A small robot gripper has two of these, one turned 180° about the pinion's axis, so 600 are needed a year; they must pinch a card and hold 200 g about 49 mm ahead of the frame. Ahead of the frame's face, each of two rails, 75 mm long, is a wall 18 to 22.2 mm from the axis, with a lip out to 25 mm whose 45° back starts at 4.6 mm and whose front is at 9.6, and a nose ending at 11.6; a ridge 1.5 mm high on the inside of each rail, from 9.8 mm on, runs 32 mm from centre to the far side. The pinion has module 1.5, a 12 mm pitch radius, 20° stub teeth from 0.4 to 7.6 mm and screw heads to 9.3 mm; each jaw travels 25.5 mm, is driven with 42 N and presses with 30 N at its tip.

The rack must run true and the fingers must meet at their tips. I print the jaw solid in PLA on its back, so the layers follow the rack's length and tooth form. The finger then bends across its layers. Two tapering webs behind its 3.1 mm plate keep the pull in its face to about 5 MPa, which I want tested.

Two shoes hook over each rail with 0.25 mm of play. The rack runs on 36 mm past centre, behind the rail's ridge, which holds the jaw against twisting. Its blank tail stops on the pinion just past full opening, so the jaw can't slide off.

The slider stands 1.5 mm back from the centre plane and the finger toes in by 1°. Its ribs stand 0.7 mm proud, so the outermost rib touches first and grips a card. The finger narrows from 48 to 19 mm, and reliefs clear the pinion's screws and the other jaw.

The model, in build123d:

```python
"""Jaw, in its shut position: x runs forward along the pinion's axis, with the frame's face at x = 108.4, and y = 0 is the centre plane."""

import math
from build123d import *

SIDES = (1, -1)
ADD, CUT, KEEP = Mode.ADD, Mode.SUBTRACT, Mode.INTERSECT
FAR = 120  # a cut that runs right through
GRIPPER_SERVO_X = 86
JAW_OPEN = 21
DISC_Z = 18.4
DISC_CIRCLE = 14
M3_HEAD = 5.7
LEAD_IN = 0.6
FRAME_FACE = 108.4
FRAME_Z = 22.2
FRAME_IN = 18
LIP_X, LIP_Z, NOSE_X, NOSE_Z, SLIDE = (113, 118), 25, 120, 20, 0.25
MODULE, PINION_TEETH, PRESSURE, BACKLASH = 1.5, 16, 20, 0.3
ADDENDUM, DEDENDUM, ROOT_R = 0.8 * MODULE, MODULE, 0.4  # stub teeth with rounded roots
PITCH_R = MODULE * PINION_TEETH / 2
PINION_X = (GRIPPER_SERVO_X + DISC_Z, 108.8, 116)  # hub, teeth, face
RACK_X, RACK_END, RACK_TIP = (PINION_X[1], 118), -36, PITCH_R - ADDENDUM
RACK_GAPS, RACK_FLANGE = range(-2, 7), 2  # from this gap on, a flange closes the teeth in front
RACK_GUSSET = 1.6  # where the rack meets the slider
GUIDE_Z = 16.5
HEADS_R = (DISC_CIRCLE + M3_HEAD) / 2 + 0.5
JAW_IN, JAW_W, FINGER_T, SHOE_T = 1.5, 13.6, 3.1, 3.8  # the slider stands back from the fingertip, so that the tips meet first
JAW_BACK, JAW_RELIEF, JAW_RELIEF_Z, JAW_ROOT, JAW_TIP = 116.5, 118.8, -7, 125, 169.5
SHOE = [(RACK_X[0], 22.5), (RACK_X[0], 24), (112, 32.7), (123, 32.7), (JAW_ROOT, 28)]
SHOE_WEB_Z = 27.5
FINGER = [(JAW_ROOT, 24), (JAW_TIP, 9.5)]
TIP_NOTCH = (0.8, 4)
RIB_R, RIB_H, RIB_PITCH, RIB_COUNT = 1.1, 0.7, 2.4, 11
TOE_IN = (JAW_IN - RIB_H) / (JAW_TIP - RIB_R - JAW_ROOT)  # 1 degree, which the play and the grip take up
WEB_ROOT_Z, WEB_TIP, WEB_T, ROOT_BLEND = 18.5, (166, 6), 2, 8


def both_sides(half):
    """An outline that is symmetric about its first axis."""
    return [*half, *((u, -v) for u, v in reversed(half))]


def prism(plane, outline, start, end, mode=ADD):
    with BuildSketch(plane.offset(min(start, end))) as sketch:
        Polygon(*outline, align=None)
    extrude(sketch.sketch, amount=abs(end - start), dir=plane.z_dir, mode=mode)


def side(outline, y0, y1, mode=ADD):
    """An outline in x and z, extruded from y0 to y1."""
    prism(Plane.XZ, outline, -y0, -y1, mode)


def plan(outline, z0, z1, mode=ADD):
    """An outline in x and y, extruded from z0 to z1."""
    prism(Plane.XY, outline, z0, z1, mode)


def block(x0, x1, y0, y1, z0, z1, mode=ADD, on=Plane.XY):
    prism(on, [(x0, y0), (x1, y0), (x1, y1), (x0, y1)], z0, z1, mode)


def rounds(plane, spots, d, start, end, mode=CUT):
    """Holes or bosses of one diameter."""
    with BuildSketch(plane.offset(min(start, end))) as sketch:
        with Locations(*spots):
            Circle(d / 2)
    extrude(sketch.sketch, amount=abs(end - start), dir=plane.z_dir, mode=mode)


def face(plane, outline):
    return plane * Face(Wire.make_polygon([(u, v, 0) for u, v in outline]))


def rail(gap=0):
    """The upper rail's section in x and z: a wall, a lip for the jaws' hooks and the nose that they slide on."""
    foot = LIP_X[0] - gap * math.tan(math.radians(22.5))  # the lip's back lies at 45 degrees
    front = LIP_X[1] + 2 * gap  # printed on supports, so nothing bears on it
    return [(FRAME_FACE, FRAME_IN - gap), (FRAME_FACE, FRAME_Z + gap), (foot, FRAME_Z + gap), (foot + LIP_Z - FRAME_Z, LIP_Z + gap),
            (front, LIP_Z + gap), (front, NOSE_Z + gap), (NOSE_X + gap, NOSE_Z + gap), (NOSE_X + gap, FRAME_IN - gap)]


def flipped(outline, s):
    return [(u, s * v) for u, v in outline]


def finger_face(x):
    """The y of a finger's inner face."""
    return JAW_IN - TOE_IN * (x - JAW_ROOT)


inner, back = FRAME_IN - SLIDE, JAW_IN + FINGER_T
flank = lambda z: (math.pi * MODULE + BACKLASH) / 4 - (z - PITCH_R) * math.tan(math.radians(PRESSURE))
with BuildPart() as jaw:
    # the slider: a plate with two hooked shoes on each rail
    block(JAW_RELIEF, JAW_ROOT, JAW_IN, JAW_W, -SHOE_WEB_Z, SHOE_WEB_Z)
    for s in SIDES:
        shoe = flipped([*SHOE, (JAW_ROOT, inner), (SHOE[0][0], inner)], s)
        side(shoe, JAW_IN, JAW_IN + SHOE_T)
        side(shoe, JAW_W - SHOE_T, JAW_W)
        side(flipped(rail(SLIDE), s), JAW_IN, JAW_W, CUT)
        loft([face(Plane.XZ.offset(-JAW_IN - y), flipped(rail(SLIDE + LEAD_IN - y), s)) for y in (0, LEAD_IN)], ruled=True, mode=CUT)
    block(JAW_RELIEF, NOSE_X + SLIDE, JAW_IN, JAW_W, -FRAME_IN, 2 * SLIDE - GUIDE_Z, CUT)  # passes over the ridge in front of the other jaw's rack
    block(JAW_BACK, JAW_RELIEF, JAW_IN, JAW_W, JAW_RELIEF_Z, inner)
    heads = [(JAW_BACK, RACK_TIP), (JAW_RELIEF - RACK_GUSSET, RACK_TIP), (JAW_RELIEF, RACK_TIP - RACK_GUSSET), (JAW_RELIEF, JAW_RELIEF_Z), (JAW_BACK, JAW_RELIEF_Z)]
    side(heads, JAW_IN, HEADS_R, CUT)  # passes over the pinion's screws
    # the rack, which passes behind the other jaw; its blank tail runs behind the rail's ridge, and stops on the pinion just past full opening
    plan([(RACK_X[0], JAW_W), (RACK_X[0], RACK_END), (RACK_X[1] - LEAD_IN, RACK_END), (RACK_X[1], RACK_END + LEAD_IN), (RACK_X[1], JAW_W)], RACK_TIP, inner)
    plan([(RACK_X[1], JAW_IN - RACK_GUSSET), (RACK_X[1] + RACK_GUSSET, JAW_IN), (RACK_X[1], JAW_IN)], RACK_TIP, GUIDE_Z - 2 * SLIDE)
    plan([(JAW_RELIEF, JAW_IN), (NOSE_X + SLIDE, JAW_IN), (JAW_RELIEF, JAW_IN + RACK_GUSSET)], -FRAME_IN, -HEADS_R, CUT)  # room for the other jaw's gusset
    for k in RACK_GAPS:
        with BuildSketch(Plane.YZ.offset(RACK_X[0])) as gap:
            y, low, high = k * math.pi * MODULE - JAW_OPEN, RACK_TIP, PITCH_R + DEDENDUM
            Polygon((y - flank(low), low), (y + flank(low), low), (y + flank(high), high), (y - flank(high), high), align=None)
            fillet(gap.vertices().group_by(Axis.Y)[-1], ROOT_R)
        extrude(amount=(RACK_X[1] if k < RACK_FLANGE else JAW_BACK) - RACK_X[0], dir=(1, 0, 0), mode=CUT)
    # the finger with its ribs, its two webs and the blend at its root
    with BuildPart():
        tip = finger_face(JAW_TIP)
        plan([(JAW_ROOT, JAW_IN), (JAW_TIP, tip), (JAW_TIP, tip + FINGER_T), (JAW_ROOT, back)], -FAR, FAR)
        ribs = [JAW_TIP - RIB_R - k * RIB_PITCH for k in range(RIB_COUNT)]
        rounds(Plane.XY, [(x, finger_face(x) - RIB_H + RIB_R) for x in ribs], 2 * RIB_R, -FAR, FAR, ADD)
        side(both_sides(FINGER), -FAR, FAR, KEEP)
    for s in SIDES:
        root = [(y, s * WEB_ROOT_Z + z) for y, z in both_sides([(back - 2, WEB_T / 2), (JAW_W, WEB_T / 2)])]
        end = [(y, s * WEB_TIP[1] + z) for y, z in both_sides([(back - 2, WEB_T / 2), (finger_face(WEB_TIP[0]) + FINGER_T, WEB_T / 2)])]
        loft([face(Plane.YZ.offset(JAW_ROOT), root), face(Plane.YZ.offset(WEB_TIP[0]), end)], ruled=True)
    with BuildPart():
        block(JAW_ROOT, JAW_ROOT + ROOT_BLEND, JAW_IN, back + ROOT_BLEND, -WEB_ROOT_Z, WEB_ROOT_Z)
        rounds(Plane.XY, [(JAW_ROOT + ROOT_BLEND, back + ROOT_BLEND)], 2 * ROOT_BLEND, -FAR, FAR)
        side(both_sides([(JAW_ROOT, WEB_ROOT_Z), WEB_TIP]), 0, FAR, KEEP)
    block(JAW_TIP - TIP_NOTCH[0], JAW_TIP, -JAW_W, JAW_W, -TIP_NOTCH[1], TIP_NOTCH[1], CUT)

result = jaw.part
```
